The plate joins a gantry's traverse to its lift. Datum: the lift column's centreline and the bridge's mid-height (x, z).

- Behind: four rail blocks at x −150 and 310, z ±115; M8 threads, 40 x 40.
- In front: four guide blocks at x −75 and 25, z −100 and 420, and a rail clamp at (25, 280); M6 threads, 35 x 35.
- Two pinions of 99.5 diameter pass through at (270, 0) and (137, 285), and shift 5 for meshing. Each gearbox sits on a flat 220 x 190 plate: the first in front, long side level; the second behind, long side upright.
- End buffers of 80 diameter strike the side edges, x −210 and 380, at z 25, with 40 kN. Their axes lie 5 behind the plate's rear face, so a striker block 40 thick stands behind each edge; M10 screws at x −185 and 355, z 5 and 45.
- In front, a holder with the lift's end dampers at (−25, 160); four M8 screws in an upright line, 22 apart. The dampers push it up or down with about 10 kN.
- The rail clamp's plug, 12 in diameter, and an M18 switch at (79, 158) pass through.
- Hanging load 185 kg, 90 in front. Sideways braking 7 m/s².
- It travels, so mass counts.
- 40 a year.

Both guide systems bolt to this piece, so flatness comes first. I use 20 mm 6061-T6 precision plate, sold with both faces milled. It weighs about 16 kg; steel of the same size would add 30 kg to the moving mass.

The outline follows the neighbours: 590 wide at the traverse blocks and buffers, narrowing to a 380 tower for the upper lift blocks, 635 high in all. It is laser-cut with 6 mm corners, then bored and counterbored on a router.

The pinion holes are 112, which leaves 6 round the teeth for the 5 mm shift. Screws into the rear blocks go in from the front and those into the lift blocks from behind. All heads are sunk, because some lie at the edges of the gearbox plates. Under an M8 head 11 mm of plate remains, under an M6 head 13. Gearbox plates, dampers and small brackets screw into threads in the plate itself.

The part in build123d (millimetres):

```python
"""Carriage plate, drawn lying flat: x to the right, y up the machine, z from the rear face to the front.

x = 0 lies 190 right of the column's centreline, so the brief's x is this x + 190; the brief's z is this y.
"""

import math
from build123d import *

RIGHT, BACK, UP = (1, 0, 0), (0, 1, 0), (0, 0, 1)
FRONT = (0, -1, 0)
DOWN = (0, 0, -1)
ON = (Align.CENTER, Align.CENTER, Align.MIN)
CLEAR = {4: 4.5, 5: 5.5, 6: 6.6, 8: 9, 10: 11, 12: 13.5}
PITCH = {4: 0.7, 5: 0.8, 6: 1, 8: 1.25, 10: 1.5, 12: 1.75, 16: 2}


def both(v):
    return (-v, v)


def grid(xs, ys):
    return [(x, y) for x in xs for y in ys]


def row(count, pitch):
    return [(k - (count - 1) / 2) * pitch for k in range(count)]


PORTAL_TOP = 2400
TUBE_W = 280
SEAT_T = 20
SEAT_TOP = PORTAL_TOP + SEAT_T
BRIDGE_BOTTOM = SEAT_TOP + SEAT_T
BRIDGE_Z = BRIDGE_BOTTOM + TUBE_W / 2
BLOCK = {30: (45, 6, 60, 97.4, 70, 40, 8, 10), 25: (40, 5.5, 48, 84, 58, 35, 6, 8)}
BLOCK_HOLES = {size: grid(both(b[5] / 2), both(b[5] / 2)) for size, b in BLOCK.items()}
RAIL_ZS = [BRIDGE_Z + z for z in both(115)]
MODULE = 2
TOOTH_PITCH = 20 / 3
PINION_TEETH = 45
PINION_R = PINION_TEETH * TOOTH_PITCH / math.tau
RACK_W = 24
RACK_HOLE_Y = 8
RACK_TO_PINION = RACK_W - RACK_HOLE_Y - MODULE + PINION_R  # from the rack's screws to the pinion's axis
CARRIAGE_LEFT, CARRIAGE_RIGHT = -400, 190
STOP_Z = 2605
STRIKER_W = 50
STRIKER_HOLES = both(20)
STRIKER_XS = (CARRIAGE_LEFT + STRIKER_W / 2, CARRIAGE_RIGHT - STRIKER_W / 2)
SWITCH_HOLE_D = 18.5
CARRIAGE_T, CARRIAGE_BOTTOM, CARRIAGE_TOP = 20, 2420, 3055  # precision plate, sold with both faces milled
TOWER_LEFT, TOWER_RIGHT, SHOULDER_LEFT, SHOULDER_RIGHT = -300, 80, 2795, 2745
COLUMN_X = -190
COLUMN_SLOTS = row(4, 50)
LIFT_RAIL_XS = [COLUMN_X + x for x in COLUMN_SLOTS[::2]]
LIFT_STOP_X, LIFT_RACK_X = [COLUMN_X + x for x in COLUMN_SLOTS[1::2]]
TRAVERSE_BLOCKS, LIFT_BLOCKS = grid((-340, 120), RAIL_ZS), grid(LIFT_RAIL_XS, (2480, 3000))
TRAVERSE_BLOCK_SCREWS = [(x + u, z + v) for x, z in TRAVERSE_BLOCKS for u, v in BLOCK_HOLES[30]]
FALL_LOCK_AT = (LIFT_RAIL_XS[1], 2860)
FALL_LOCK_HOLE_D = 22
LIFT_BLOCK_SCREWS = [(x + u, z + v) for x, z in LIFT_BLOCKS + [FALL_LOCK_AT] for u, v in BLOCK_HOLES[25]]
SINK = {6: (11, 7), 8: (14, 9)}  # counterbores for ISO 4762 heads
TRAVERSE_AXIS, LIFT_AXIS, PINION_HOLE_D = (80, BRIDGE_Z), (LIFT_RACK_X + RACK_TO_PINION, 2865), 112
DRIVE_PLATE_W = 190
DRIVE_PLATE_SLOTS = grid(both(97), both(60))
TRAVERSE_DRIVE_SCREWS = [(TRAVERSE_AXIS[0] + u, TRAVERSE_AXIS[1] + v) for u, v in DRIVE_PLATE_SLOTS]
LIFT_DRIVE_SCREWS = [(LIFT_AXIS[0] + v, LIFT_AXIS[1] + u) for u, v in DRIVE_PLATE_SLOTS]
ADJUSTER_W = 20
ADJUSTER_HOLES = both(24)
ADJUSTER_GAP = 1.5
ADJUSTER_OUT, ADJUSTER_X = DRIVE_PLATE_W / 2 + ADJUSTER_GAP + ADJUSTER_W / 2, 50
TRAVERSE_ADJUSTERS, LIFT_ADJUSTER = [(ADJUSTER_X, TRAVERSE_AXIS[1] + z) for z in both(ADJUSTER_OUT)], (LIFT_AXIS[0] + ADJUSTER_OUT, LIFT_AXIS[1])
DAMPER_HOLDER_HOLES = row(4, 22)
LIFT_STOP_Z = 2740
FLAG_XS = (-352, 92)
FLAG_SCREWS = both(25)
LIFT_SWITCH_X = -60
LIFT_SWITCH_Z = 3025
LIFT_SWITCH_SCREWS = (60, 100)
TOP_SWITCH_AT = (LIFT_RACK_X + 4, 2738)
DISTRIBUTOR_AT = (-380, 2600)
DISTRIBUTOR_SCREWS = both(38)
REAR_DISTRIBUTOR_AT = (-75, 3040)
REAR_DISTRIBUTOR_SCREWS = both(62)
BRUSH_R = 72
BRUSHES = [(TRAVERSE_AXIS[0] - BRUSH_R, TRAVERSE_AXIS[1]), (LIFT_AXIS[0], LIFT_AXIS[1] + BRUSH_R)]
AIR_TEE_X = -345
SHELF_Z = 2752
SHELF_SCREWS = (-30, -55)
ARM_X = -345
ARM_Z = 2746
ARM_SCREWS = grid(both(25), [32])
CABLE_ARM_X = 115
CABLE_ARM_SCREWS = grid(both(15), [0])
ADJUSTER_TAPS = [(x + u, z) for x, z in TRAVERSE_ADJUSTERS for u in ADJUSTER_HOLES] + [(LIFT_ADJUSTER[0], LIFT_ADJUSTER[1] + u) for u in ADJUSTER_HOLES]
CARRIAGE_M10 = [(x, STOP_Z + z) for x, z in grid(STRIKER_XS, STRIKER_HOLES)]
CARRIAGE_M8 = (TRAVERSE_DRIVE_SCREWS + LIFT_DRIVE_SCREWS + [(LIFT_STOP_X, LIFT_STOP_Z + z) for z in DAMPER_HOLDER_HOLES] + ADJUSTER_TAPS + BRUSHES
               + [(ARM_X + x, ARM_Z + z) for x, z in ARM_SCREWS] + [(LIFT_SWITCH_X + x, LIFT_SWITCH_Z) for x in LIFT_SWITCH_SCREWS])
DISTRIBUTOR_TAPS = ([(DISTRIBUTOR_AT[0], DISTRIBUTOR_AT[1] + z) for z in DISTRIBUTOR_SCREWS]
                    + [(REAR_DISTRIBUTOR_AT[0] + x, REAR_DISTRIBUTOR_AT[1]) for x in REAR_DISTRIBUTOR_SCREWS])
CARRIAGE_EARTH = (-235, 2900)
CARRIAGE_M6 = DISTRIBUTOR_TAPS + [CARRIAGE_EARTH]
FLAG_TAPS = [(x + u, CARRIAGE_BOTTOM - BRIDGE_Z, CARRIAGE_T / 2) for x in FLAG_XS for u in FLAG_SCREWS]
SHELF_TAPS = [(CARRIAGE_LEFT, SHELF_Z + z - BRIDGE_Z, CARRIAGE_T / 2) for z in SHELF_SCREWS]
CABLE_ARM_TAPS = [(CABLE_ARM_X + x, SHOULDER_RIGHT - BRIDGE_Z, CARRIAGE_T / 2) for x, _ in CABLE_ARM_SCREWS]
AIR_TEE_TAP = (AIR_TEE_X, SHOULDER_LEFT - BRIDGE_Z, CARRIAGE_T / 2)
EDGE_THREAD = 15


def drill(points, way, d, depth):
    """Holes from the given points inward."""
    with Locations(*[Plane(p, z_dir=way) for p in points]):
        Cylinder(d / 2, depth, align=ON, mode=Mode.SUBTRACT)


def tap_blind(points, way, d, depth):
    """Threads, with the core hole three pitches deeper."""
    drill(points, way, d, depth)
    drill(points, way, d - PITCH[d], depth + 3 * PITCH[d])


def on_plate(points):
    """Places on the carriage, from x and height to the plate's own coordinates."""
    return [(x, z - BRIDGE_Z) for x, z in points]


with BuildPart() as plate:
    with BuildSketch() as outline:
        Polygon(*on_plate([(CARRIAGE_LEFT, CARRIAGE_BOTTOM), (CARRIAGE_RIGHT, CARRIAGE_BOTTOM), (CARRIAGE_RIGHT, SHOULDER_RIGHT), (TOWER_RIGHT, SHOULDER_RIGHT),
                           (TOWER_RIGHT, CARRIAGE_TOP), (TOWER_LEFT, CARRIAGE_TOP), (TOWER_LEFT, SHOULDER_LEFT), (CARRIAGE_LEFT, SHOULDER_LEFT)]), align=None)
        fillet(outline.vertices(), 6)
    extrude(amount=CARRIAGE_T)
    for points, d in (([TRAVERSE_AXIS, LIFT_AXIS], PINION_HOLE_D), ([FALL_LOCK_AT], FALL_LOCK_HOLE_D), ([TOP_SWITCH_AT], SWITCH_HOLE_D),
                      (TRAVERSE_BLOCK_SCREWS, CLEAR[8]), (LIFT_BLOCK_SCREWS, CLEAR[6]), (CARRIAGE_M10, 10), (CARRIAGE_M8, 8), (CARRIAGE_M6, 6)):
        drill(on_plate(points), UP, d, CARRIAGE_T)
    drill([(x, y, CARRIAGE_T) for x, y in on_plate(TRAVERSE_BLOCK_SCREWS)], DOWN, *SINK[8])
    drill(on_plate(LIFT_BLOCK_SCREWS), UP, *SINK[6])
    tap_blind(FLAG_TAPS, BACK, 6, EDGE_THREAD)
    tap_blind(SHELF_TAPS, RIGHT, 6, EDGE_THREAD)
    tap_blind(CABLE_ARM_TAPS, FRONT, 6, EDGE_THREAD)
    tap_blind([AIR_TEE_TAP], FRONT, 8, EDGE_THREAD)

result = plate.part
```
